A steering motor moves a vehicle's rack through this toothed shaft; 200 a year. Heights count from the rack's axis. The rack has module 2 teeth, with the pitch line 9 mm from its axis and 19 mm wide there; the shaft's axis lies 23.4 mm from the rack's. A 57 mm stroke should take about 233°. Ball bearings sit from -27 to -16 mm (bore 15) and from 31 to 45 mm (bore 20). The housing between them is 36 mm wide, and the shaft goes in from above. The motor's hollow output, bore 18 with a 6 mm keyway, spans 47 to 89 mm. Peak torque is 70 Nm. The gear room is greased and sealed.

A 57 mm stroke in 233° means a pitch circle of 28 mm: 14 teeth of module 2. So few teeth would be undercut, so the profile is shifted by 0.2. That also matches the axis distance: 9 + 14 + 0.4 = 23.4 mm.

The peak torque pushes the rack with 70 / 0.014 = 5 kN. With a form factor of 0.3, one tooth sees 5,000 / (19 × 2 × 0.3) = 440 MPa at its root. That calls for 16MnCr5, case-hardened to 60 HRC.

The teeth are 28 mm long and 32.8 mm across, so they drop through the housing. A shoulder of 19.2 mm locates the lower bearing. The upper one sits against a collar of 26 mm, from 28 to 31 mm. The neck's 23 mm would be too small a shoulder: its chamfer would leave a flat of 22 mm, and behind its 1 mm corner the inner ring of a 6204 only begins to be flat there. The collar's flat reaches 25 mm, so the ring bears on 1.5 mm all round. Below the collar the neck stays at 23 mm, clear of the hob. Above the bearings the shaft is 18 mm, where torsion reaches 61 MPa before the keyway's notch effect. A 28 mm keyway takes the motor's key.

The shaft is turned, keyed, hobbed and hardened; then the bearing seats are ground.

The model, in FreeCAD:

```python
"""Pinion."""

import math
import FreeCAD as App
import Part
from FreeCAD import Vector

K5 = 0.005
PINION, PINION_SHIFT = (2, 14), 0.2
PINION_FOOT = -27
PINION_SHAFT = [(0, PINION_FOOT), (7.5 + K5, PINION_FOOT), (7.5 + K5, -16), (9.6, -16), (9.6, -14), (16.4, -14), (16.4, 14), (11.5, 14), (11.5, 28), (13, 28), (13, 31), (10 + K5, 31), (10 + K5, 45), (9, 45), (9, 85), (0, 85)]  # the collar of 26 locates the upper bearing
X, Y, Z = Vector(1, 0, 0), Vector(0, 1, 0), Vector(0, 0, 1)

KEY, KEY_AT = (28, 6), Vector(5.5, 0, 66)


def broken(profile, size=0.5):
    """A turned profile (radius, z) with a lead-in chamfer on each outside corner whose edges are long enough."""
    points = []
    for a, p, b in zip(profile[-1:] + profile[:-1], profile, profile[1:] + profile[:1]):
        u, v = Vector(*a) - Vector(*p), Vector(*b) - Vector(*p)
        if p[0] > 0 and v.cross(u).z > 0 and abs(u.dot(v)) < 1e-9 and min(u.Length, v.Length) > 2.2 * size:
            u.normalize()
            v.normalize()
            points += [(p[0] + w.x * size, p[1] + w.y * size) for w in (u, v)]
        else:
            points.append(p)
    return points


def turn_about_z(profile):
    points = [Vector(r, 0, z) for r, z in profile]
    return Part.Face(Part.makePolygon(points + points[:1])).revolve(Vector(0, 0, 0), Z, 360)


def gear_face(module, teeth, shift=0.0, play=0.08, tip=1.0, root=1.25):
    """Involute teeth of 20 degrees; one tooth lies on +x."""
    pitch, pressure = module * teeth / 2, math.radians(20)
    base, outer, inner = pitch * math.cos(pressure), pitch + module * (tip + shift), pitch - module * (root - shift)
    low = max(base, inner)

    def point(r, k, side):
        slant = math.acos(min(1, base / r))
        half = (math.pi / 2 + 2 * shift * math.tan(pressure) - play / module) / teeth + math.tan(pressure) - pressure - math.tan(slant) + slant
        angle = 2 * math.pi * k / teeth + side * half
        return Vector(r * math.cos(angle), r * math.sin(angle), 0)

    edges = []
    for k in range(teeth):
        flank = (low, 0.6 * low + 0.4 * outer, outer)
        if low > inner:
            edges.append(Part.makeLine(point(inner, k, -1), point(low, k, -1)))
        edges.append(Part.Arc(*[point(r, k, -1) for r in flank]).toShape())
        edges.append(Part.Arc(point(outer, k, -1), point(outer, k, 0), point(outer, k, 1)).toShape())
        edges.append(Part.Arc(*[point(r, k, 1) for r in flank[::-1]]).toShape())
        if low > inner:
            edges.append(Part.makeLine(point(low, k, 1), point(inner, k, 1)))
        edges.append(Part.makeLine(point(inner, k, 1), point(inner, k + 1, -1)))
    return Part.Face(Part.Wire(edges))


def hobbed(shape, module, teeth, start, end, shift=0.0):
    """Cuts the gaps between the teeth."""
    blank = Part.makeCylinder(module * (teeth / 2 + shift + 2), end - start, Z * start)
    gear = gear_face(module, teeth, shift, tip=1.05)
    gear.translate(Z * start)
    return shape.cut(blank.cut(gear.extrude(Z * (end - start))))


def keyway(origin, length, width, depth):
    """A round-ended slot along z, cut from its floor at origin towards +x."""
    r = width / 2
    along, across, end = Z * (length / 2 - r), Y * r, Z * (length / 2)
    a, b = origin - along - across, origin + along - across
    c, d = origin + along + across, origin - along + across
    profile = Part.Wire([
        Part.makeLine(a, b),
        Part.Arc(b, origin + end, c).toShape(),
        Part.makeLine(c, d),
        Part.Arc(d, origin - end, a).toShape(),
    ])
    return Part.Face(profile).extrude(X * depth)


pinion = turn_about_z(broken(PINION_SHAFT))
pinion = hobbed(pinion, *PINION, -14, 14, PINION_SHIFT)
pinion = pinion.cut(keyway(KEY_AT, *KEY, 4))  # DIN 6885 keyway

result = pinion.removeSplitter()
Part.show(result)
```
